Between a camera hood and the skin of a robot's tower there is a gap of 2 mm, and this seal must keep light out of it. Taking the window's centre as datum, the hood's rim measures 66 × 172 mm with 11 mm corners, and the skin's opening is 52 × 158 mm with 5 mm corners. The hood stands still, but the plastic skin grows with warmth and slides up or down past it by up to 2.5 mm. The seal may not push the skin outward noticeably or reach into the cameras' view. A robot has three such windows, which makes 300 seals a year.

Soft foam closes the gap without pushing hard on a thin skin. I take 3 mm sheet and let the 2 mm gap squeeze it by a third, so it still touches if the gap varies by a few tenths.

The frame uses the hood's whole rim, 66 × 172 mm outside, and stops at the edge of the 52 × 158 mm opening, out of the cameras' view. That makes it 7 mm wide. When the skin has slid by 2.5 mm, 4.5 mm still overlaps.

The foam is self-adhesive on one side only and sticks to the hood, so the skin can slide over it. Black foam does not reflect light into the lenses. It is laser cut from sheet, which needs no die for 300 pieces.

CAD program (build123d, mm):

```python
"""Light seal."""

from functools import cache
from build123d import *

WINDOW = (60, 166)
WINDOW_R = 8
HOOD_WALL = 3
HOOD_LAP = 4
SEAL_T = 3
OPENING = (WINDOW[0] - 2 * HOOD_LAP, WINDOW[1] - 2 * HOOD_LAP, WINDOW_R - HOOD_WALL)  # under the window, whose rim is taped to the skin


@cache
def make_light_seal():
    """Foam frame on the hood's rim; it presses on the skin, which slides past it"""
    with BuildPart() as seal:
        with BuildSketch():
            RectangleRounded(WINDOW[0] + 2 * HOOD_WALL, WINDOW[1] + 2 * HOOD_WALL, WINDOW_R + HOOD_WALL)
            RectangleRounded(*OPENING, mode=Mode.SUBTRACT)
        extrude(amount=SEAL_T)
    return seal.part


result = make_light_seal()
```
